Air reaches a turning gripper head through a rotary elbow at the tail of its spindle. One bracket must keep the elbow from turning along and carry the light fork that senses the head's position.

- Datum: flip axis and the outer face of the bearing wall, on which the bracket stands.
- Fixing: two M3 threads in the wall, 10 mm deep, 15 mm apart across the tower and 54 mm below the axis.
- Elbow: 10 mm square, hanging to 19 mm below the axis, centred 39 mm from the wall. It needs 0.5 mm of float on each side.
- Its release collar ends 21.5 mm below the axis and must stay within reach. A 4 mm hose runs on straight down.
- Light fork: seat 44 mm below the axis, facing up; two M2 screws 14 mm apart across the tower; slot centred 19.5 mm from the wall.
- Turning parts: a flag of 37.5 mm radius in the fork, and a nut that ends 24 mm from the wall.
- Room: 15 mm either side of the centre line, between belt runs; a panel 45 mm from the wall.
- Load: seal drag and hose only.
- Yearly need: 80.

The load is slight, so position and access shape this bracket. One milled piece of 6061 aluminium holds elbow and sensor in a fixed relation to the wall.

From the side it is an L. A post, 24 mm wide and 14 mm deep, has the sensor's seat on its upper face. An arm 10 mm thick reaches up from it, 34 to 44 mm from the wall. It passes 10 mm outside the spindle nut, level with the elbow.

The arm ends in a fork 11 mm wide, which gives the 10 mm elbow its 0.5 mm a side. A tight fork would load the elbow's joint with any runout of the spindle. The prongs overlap the elbow by 5 mm, and the slot runs on 14.5 mm below the collar, so that it can be pressed and the hose pulled. Below that, the hose lies in an open channel 7 mm wide.

Two M3 screws hold the post. Their heads are sunk 26 mm, which leaves 18 mm to clamp, so 25 mm screws do.

The model, in build123d:

```python
"""Union stay. It stands on the bearing wall with z = 0, carries the light fork on y = 0, 44 below the flip axis, and is the rotary elbow's loose torque arm."""

from collections import namedtuple
from build123d import *

Pulley = namedtuple("Pulley", "teeth bore flange hub hub_l screw")
SHEET = 0.91
PITCH = {2: 0.4, 2.5: 0.45, 3: 0.5, 4: 0.7, 5: 0.8, 6: 1}
CLEAR = {2: 2.4, 2.5: 2.9, 3: 3.4, 4: 4.5, 5: 5.5, 6: 6.6, 8: 9}
COUNTERBORE = {2.5: 5, 3: 6, 4: 8, 5: 10, 6: 12, 8: 15}
PULLEY_FACE, PULLEY_FLANGE, PULLEY_HUB = 7, 1, 7
PULLEY_L = PULLEY_HUB + 2 * PULLEY_FLANGE + PULLEY_FACE
PULLEY_MID = PULLEY_HUB + PULLEY_FLANGE + PULLEY_FACE / 2
FORK_HOLES = 14
UPRIGHT_T = 20
HEAD_PULLEY = Pulley(80, 25, 55, 36, 2, 4)
HEAD_PULLEY_AT = 28  # its hub, from the tower's inner face
BELT_AT = HEAD_PULLEY_AT + HEAD_PULLEY.hub_l + PULLEY_FLANGE + PULLEY_FACE / 2
FOOT_PULLEY_AT = BELT_AT - PULLEY_MID
STAY_W = 24
STAY_H = 14
STAY_L = 44
STAY_LEG = 30
STAY_GRIP = 18
STAY_FORK = FOOT_PULLEY_AT + PULLEY_L + SHEET / 2 - UPRIGHT_T
STAY_SCREWS = [(-7.5, -10), (7.5, -10)]
NOSE_AT = 1.5  # the spindle's length is measured from so far outside the bearing wall's inner face
SPINDLE_L = 42.5
UNION_AXIS = 15
UNION_W = 10
STAY_UNION, STAY_HOSE = NOSE_AT + SPINDLE_L + UNION_AXIS - UPRIGHT_T, 7
STAY_PLAY, STAY_FLOOR = 0.5, 8  # the elbow floats in its fork, and its release collar can be pressed there
UP = (Align.CENTER, Align.CENTER, Align.MIN)
Y = Vector(0, 1, 0)


def outline(*corners):
    """A closed figure of (x, y) or (x, y, corner radius)."""
    area = sum(a[0] * b[1] - b[0] * a[1] for a, b in zip(corners, corners[1:] + corners[:1]))
    with BuildSketch() as figure:
        Polygon(*[c[:2] for c in (corners if area > 0 else corners[::-1])], align=None)
        for x, y, *radius in corners:
            if radius:
                fillet(figure.vertices().sort_by_distance((x, y, 0))[0], radius[0])
    return figure.sketch


def facing(way, *points):
    """Places on a face that looks that way."""
    return [Plane(point, z_dir=way).location for point in points]


def level(points, z):
    return [Pos(x, y, z) for x, y in points]


def tapped(size, depth):
    """A blind thread, with its core hole two pitches deeper."""
    Hole(size / 2, depth)
    Hole((size - PITCH[size]) / 2, depth + 2 * PITCH[size])


def counterbored(size, sink, depth=None):
    CounterBoreHole(CLEAR[size] / 2, COUNTERBORE[size] / 2, sink, depth)


leg = 2 * STAY_UNION - STAY_L
with BuildPart() as stay:
    extrude(Plane.YZ * outline((-STAY_H, 0), (0, 0), (0, leg), (STAY_LEG, leg), (STAY_LEG, STAY_L), (-STAY_H, STAY_L)), STAY_W / 2, both=True)
    with Locations((0, STAY_FLOOR, STAY_UNION)):
        Box(UNION_W + 2 * STAY_PLAY, STAY_LEG, STAY_L, align=(Align.CENTER, Align.MIN, Align.CENTER), mode=Mode.SUBTRACT)
    with Locations((0, 0, leg)):
        Box(STAY_HOSE, 2 * STAY_H, STAY_L, align=UP, mode=Mode.SUBTRACT)  # the hose rises in this open channel
    with Locations(*facing(Y, *[(side * FORK_HOLES / 2, 0, STAY_FORK) for side in (-1, 1)])):
        tapped(2, 4.5)
    with Locations(*level(STAY_SCREWS, STAY_L)):
        counterbored(3, STAY_L - STAY_GRIP)

result = stay.part
```
